The top cover closes the upper handle of an electronic pipette and carries its controls. Positions in mm are x across, v up the display and w outward, from one point on the control face's centreline.
- Bezel 27.4 wide, from v −11.7 to the handle's top end at v 59.4, seated at w −3; 2 mm pegs at x ±10.5, v −7.5 and 47.5.
- Display 30 × 40 × 2.9, centred at v 17, front at w −4.6.
- Dial hub, 6.6 across, at v 46.3.
- Softkeys 5.6 × 10 at (±15.2, −22.2).
- Rocker on a 2 × 12 pin at (0, −30, −7); its foot, 3.6 × 19.6, passes through the face.
- Board front at w −9.5, with 2.2 mm screws at (±9, −36.5) and (±12, 53).
- Micro-USB plug, 10.6 × 8.5, enters at the top end through an opening 11.5 wide, from w −8.1 to −16.9, shared with the housing.
- Housing seam at w −13.5 down to v −20.3, then from v −21, w −11 straight toward v −75, w 20.5, as far as the ejector button; screws at (±10, 42), through an inner wall of the housing whose front is at w −15.
- Drive unit's screws at (±6.5, −64, −1), in an upright face 30° off the display. The ejector button works in front of it, on a 3.5 mm rod at x 0 that is lowered while the cover goes on.
- Presses up to 5 N; ethanol wipes; 6,000 a year.

Almost everything here is placed square to the display, so the cover is moulded and drawn in that direction. Recess, pockets, bosses and key holes then need no slides. Polypropylene bears the ethanol, and the wall is 1.8 mm.

The bezel lies in a recess 3 mm deep. Its floor is 1.6 mm thick, and the display sits against the back of it in a 2 mm deep frame. Bosses 4.5 mm across at their ends, with 1.75 mm pilots, take the board's screws and end at the board's face.

Two forks hold the rocker's pin. They open toward the board, so rocker and pin go in before the board closes them. The rocker's foot passes through a 4 mm slot, whose raised rim leads drops round it.

A 1.6 mm apron shuts the handle behind the ejector button. It stands 30° off the display, so its screw holes are slots of 3 × 2.5 mm, formed along the draw.

The model, in CadQuery:

```python
"""Top cover. Carries the controls, the display and the board. An apron shuts the handle behind the ejector button."""

import cadquery as cq
from math import cos, hypot, radians, sin, sqrt, tan

DRAFT = 0.6
WALL = 1.8
PLAY = 0.2
PILOT = 1.75
SCREW_HOLE = 2.5
BOSS_D = 4.8
BUTTON_Z = 219
EAR_X = 6.5
EAR_Z = 212.5
ROWS = [(64, 13.4, -24.5, 13.6, 0, 1), (86, 13.7, -25.5, 13.9, 0, 1), (108, 14, -26.5, 14.2, 0, 1), (130, 14.3, -27.5, 14.5, 0, 1),
        (152, 14.6, -28.5, 14.8, 0, 1), (174, 14.9, -29.5, 15.1, 0.1, 0.9), (195, 15.3, -30.5, 15.8, 0.45, 0.6), (215, 16.3, -31.5, 18.5, 0.85, 0.1),
        (233, 19.3, -34, 26, 1, 0.1), (250, 21.8, -30, 38, 0.9, 0.4), (267, 22.2, -20, 52, 0.7, 0.7), (284, 22, -10, 64.5, 0.5, 0.8),
        (302, 21.5, 0, 72.5, 0.6, 0.8), (322, 20.5, 10, 78, 0.7, 0.8), (342, 19, 20, 83, 0.7, 0.8)]
GRIP_Z, CREASE_Y, CREASE_R, EDGE_R = 113, -13, 100, 2.8
NOSE_Y = -18.2
NOSE_FLAT = 9.5
APRON_T = 1.6
LEAN = 30
PANEL = cq.Plane((0, 13, 268.5), (1, 0, 0), (0, -cos(radians(LEAN)), sin(radians(LEAN))))
PANEL_SIDE = cq.Plane(PANEL.origin, PANEL.yDir, (1, 0, 0))
CROWN_R, BEND_V, BEND_R, BEND_ARC, CREASE_W, RIM_W = 120, -17, 60, 31, -14, -13.5
COVER_SEAM = [(-75, 20.5), (-21, -11), (-20.3, RIM_W), (80, RIM_W)]
BEZEL_X, BEZEL_V, BEZEL_W, TRAY_W = 13.7, -11.7, -3, -4.6
WINDOW_V = 17
WINDOW_L = 34
LEDGE = 1.3
PEG_D = 2
BEZEL_PEGS = [(x, v) for x in (-10.5, 10.5) for v in (-7.5, 47.5)]
DIAL_V = 46.3
DIAL_HUB = 6.6
KEY_X = 15.2
KEY_V = -22.2
KEY_L = 10
KEY_B = 5.6
ROCKER_V = -30
ROCKER_ARM = 9
PIN_D = 2
PIN_L = 12
ROCKER_EDGE = [(14.3, -14.8), (13.5, -6), (10.3, -1.5), (10.3, 13.3)]  # x, and v from the pivot
BOARD_W = -9.5
SWITCH_H = 2.5
BOARD_END = 57.5
USB_B = 11.5
USB_HIGH = -8.1
PIVOT_W = BOARD_W + SWITCH_H
BOARD_SCREWS = [(-9, -36.5), (9, -36.5), (-12, 53), (12, 53)]
COVER_SCREWS = [(-10, 42), (10, 42)]
DISPLAY = (30, 40, 2.9)
BAY_W = -16.5
BAY_WALL = 1.5
CONTACT_Z = 291


def slab(plane, outline, thickness):
    """An outline extruded evenly to both sides of its plane."""
    return cq.Workplane(plane).workplane(offset=-thickness / 2).polyline(outline).close().extrude(thickness)


def posts(places, d, start, end, taper=DRAFT):
    """Round posts or holes, d across at start, that narrow toward end."""
    return cq.Workplane("XY", origin=(0, 0, start)).pushPoints(places).circle(d / 2).extrude(end - start, taper=taper)


def blocks(places, size, start, end):
    """Rectangular ribs or pockets, of that size at start, that narrow toward end."""
    return cq.Workplane("XY", origin=(0, 0, start)).pushPoints(places).rect(*size).extrude(end - start, taper=DRAFT)


def pair(x, y=0):
    return [(-x, y), (x, y)]


def mirrored(half):
    return [*half, *[(-x, y) for x, y in reversed(half)]]


def crease(z):
    """The y of the handle's widest line: upright along the grip, then bending over to run with the display."""
    lean, at = radians(LEAN), PANEL.toWorldCoords((0, 0, CREASE_W))
    start = at.z - (at.y - CREASE_Y) / tan(lean) - CREASE_R * tan(lean / 2)
    rise = min(max(z - start, 0), CREASE_R * sin(lean))
    return CREASE_Y + CREASE_R - sqrt(CREASE_R**2 - rise**2) + max(z - start - rise, 0) * tan(lean)


def arch(z, half, y, crown, full):
    """Half a section, from its widest line at y to its crown. full: 0 is an ellipse, 1 a rounded square. The sides lean in for draft."""
    rise = 0.63 + 0.37 * full
    side = [(half, 0), (half - 0.04 * rise * abs(crown - y), rise), (half * (1 + full) / 2, 1.6 - rise / 2)]
    return cq.Edge.makeBezier([cq.Vector(x, y + k * (crown - y), z) for x, k in mirrored(side)])


def over_deck(drop=0.0):
    """The room over the crowned control face, which runs down past the display and curves out to the ejector button."""
    bend = radians(BEND_ARC)
    path = (
        cq.Workplane(PANEL_SIDE)
        .moveTo(90, 0)
        .lineTo(BEND_V, 0)
        .tangentArcPoint((-BEND_R * sin(bend), BEND_R * (1 - cos(bend))))
        .line(-35 * cos(bend), 35 * sin(bend))
        .wire()
    )
    section = cq.Sketch().rect(60, 80).push([(0, -CROWN_R)]).circle(CROWN_R, mode="s")
    plane = cq.Plane(PANEL.toWorldCoords((0, 90, -drop)), (1, 0, 0), PANEL.yDir * -1)
    return cq.Workplane(plane).placeSketch(section).sweep(path, transition="transformed")


def handle(inset=0.0):
    """The handle's outer body or, with an inset, the room inside a wall of that thickness."""
    sections = []
    for k, (z, half, front, back, full_front, full_back) in enumerate(ROWS):
        below, above = ROWS[max(k - 1, 0)], ROWS[min(k + 1, len(ROWS) - 1)]
        side, fore, aft = (inset * hypot(1, (above[i] - below[i]) / (above[0] - below[0])) for i in (1, 2, 3))
        outline = cq.Wire.assembleEdges([
            arch(z, half - side, crease(z), front + fore, full_front),
            arch(z, half - side, crease(z), back - aft, full_back),
        ])
        sections.append(cq.Face.makeFromWires(outline))
    end = (
        cq.Workplane(PANEL_SIDE)
        .workplane(offset=-30)
        .moveTo(56.5 - inset, 4)
        .threePointArc((62.5 - inset, -14), (64 - inset, -42))
        .lineTo(100, -42)
        .lineTo(100, 4)
        .close()
        .extrude(60)
    )
    body = (
        cq.Workplane(obj=cq.Solid.makeLoft([section.outerWire() for section in sections]))
        .clean()
        .cut(over_deck(inset))
        .cut(end)
    )
    lofted = body.faces("%BSPLINE").edges().vals()
    trimmed = body.faces("%CYLINDER or %TORUS").edges().vals()
    rim = [e for e in trimmed if any(e.isSame(other) for other in lofted) or e.Center().z > CONTACT_Z]
    foot = [(-31, 0), (20, 0), (20, GRIP_Z + inset), (-19, GRIP_Z + inset), (-31, GRIP_Z + 3.5 + inset)]
    return body.newObject(rim).fillet(EDGE_R - inset).cut(slab("YZ", foot, 40))


def on_panel(body):
    """A body of the handle in the control panel's frame."""
    return cq.Workplane(obj=body.val().moved(cq.Location(PANEL).inverse))


def over_seam():
    return slab(PANEL_SIDE, [*COVER_SEAM, (80, 40), (-75, 40)], 60)


def nose_room(grow=0.0):
    """What lies in front of the ejector button's rear edge."""
    outline = mirrored([(NOSE_FLAT + 20, -50), (NOSE_FLAT + 20, NOSE_Y + grow - 12), (NOSE_FLAT, NOSE_Y + grow)])
    return slab(cq.Plane.XY(origin=(0, 0, BUTTON_Z)), outline, 60)


def rocker_outline(grow):
    outline = cq.Wire.makePolygon([cq.Vector(x, ROCKER_V + v, 0) for x, v in mirrored(ROCKER_EDGE)], close=True)
    return outline.fillet2D(2, outline.Vertices()).offset2D(grow)[0]


def ovals(places, grow, start, end):
    """The softkey's outline, grown all round."""
    return (
        cq.Workplane("XY", origin=(0, 0, start))
        .pushPoints(places)
        .slot2D(KEY_L + 2 * grow, KEY_B + 2 * grow, 90)
        .extrude(end - start, taper=DRAFT)
    )


keys, display = pair(KEY_X, KEY_V), [(0, WINDOW_V)]

apron = (
    nose_room(APRON_T)
    .cut(nose_room())
    .intersect(slab("XZ", mirrored([(2.2, EAR_Z - 1), (2.8, EAR_Z - 3), (11, EAR_Z - 3), (14.5, EAR_Z + 25)]), 80))  # notched to pass the lowered rod
)

fittings = (
    on_panel(apron)
    .union(blocks([(0, BEZEL_V + 40)], (2 * BEZEL_X + 3.4, 83.4), 0, TRAY_W))
    .union(blocks(display, (DISPLAY[0] + 2.8, DISPLAY[1] + 2.8), 0, TRAY_W - 2))
    .cut(blocks(display, (DISPLAY[0] + PLAY, DISPLAY[1] + PLAY), TRAY_W - 2, TRAY_W))
    .union(ovals(keys, 1.5, 1, TRAY_W))
    .union(blocks(pair(KEY_X + 3, KEY_V), (6, KEY_L + 2), 1, TRAY_W))
    .union(posts(BOARD_SCREWS, BOSS_D, 5, BOARD_W))
    .union(posts(COVER_SCREWS, BOSS_D, BEZEL_W, BAY_W + BAY_WALL))
    .union(blocks(pair(PIN_L / 2 - 1, ROCKER_V), (1.6, 5.4), 3, BOARD_W))  # forks for the rocker's pin
    .cut(blocks([(0, ROCKER_V)], (PIN_L + 1, PIN_D + 0.15), BOARD_W, PIVOT_W + PIN_D / 2 + PLAY))
    # tongues that line it up with the housing
    .union(blocks([*pair(20, 5), *pair(20, 30)], (3.4, 1.4), 0, RIM_W))
    .union(blocks([*pair(19.2, 5), *pair(19.2, 30)], (1.3, 1.1), RIM_W, RIM_W - 1.5))
    .intersect(on_panel(handle(WALL / 2)))
)

# the rocker's ends swing along the deck
rocker = cq.Workplane("XY").add(rocker_outline(0.4)).toPending().extrude(24)
rocker_slot = (
    rocker.translate((0, 0.1, -12))
    .union(rocker.translate((0, -0.6, -12)))
    .intersect(on_panel(over_deck(0.7)))
)
# a rim leads drops round the slot
rim = blocks([(0, ROCKER_V)], (6.6, 2 * ROCKER_ARM + 6), BEZEL_W, 9).cut(on_panel(over_deck(0.2)))
rocker_slot = rocker_slot.cut(rim)

ear = PANEL.toLocalCoords(cq.Vector(0, NOSE_Y + APRON_T / 2, EAR_Z))
ear_holes = (
    cq.Workplane("XY", origin=(0, 0, ear.z - 3))
    .pushPoints(pair(EAR_X, ear.y))
    .slot2D(SCREW_HOLE + 0.5, SCREW_HOLE, 90)
    .extrude(6)
)

cover = (
    on_panel(handle())
    .intersect(on_panel(over_seam()))
    .cut(on_panel(handle(WALL)))
    .cut(on_panel(nose_room()))
    .union(fittings)
    .cut(blocks([(0, BEZEL_V + 40)], (2 * BEZEL_X + PLAY, 80 + PLAY), 1, BEZEL_W))
    .cut(blocks(display, (2 * (BEZEL_X - LEDGE), WINDOW_L - 2 * LEDGE), BEZEL_W, TRAY_W))
    .cut(posts([(0, DIAL_V)], DIAL_HUB + 0.6, BEZEL_W, TRAY_W))
    .cut(posts(BEZEL_PEGS, PEG_D + 0.15, BEZEL_W, TRAY_W, taper=0))
    .cut(ovals(keys, PLAY, TRAY_W, 2))
    .cut(rocker_slot)
    .cut(blocks([(0, ROCKER_V)], (4, 2 * ROCKER_ARM + 3.8), 8, BEZEL_W))
    .cut(posts(BOARD_SCREWS[:2], PILOT, BOARD_W, -0.5))
    .cut(posts(BOARD_SCREWS[2:], PILOT, BOARD_W, BEZEL_W - 1))
    .cut(posts(COVER_SCREWS, PILOT, BAY_W + BAY_WALL, TRAY_W))
    .cut(blocks([(0, BOARD_END + 4)], (USB_B, 8), RIM_W, USB_HIGH))
    .cut(ear_holes)
)

result = cover
```
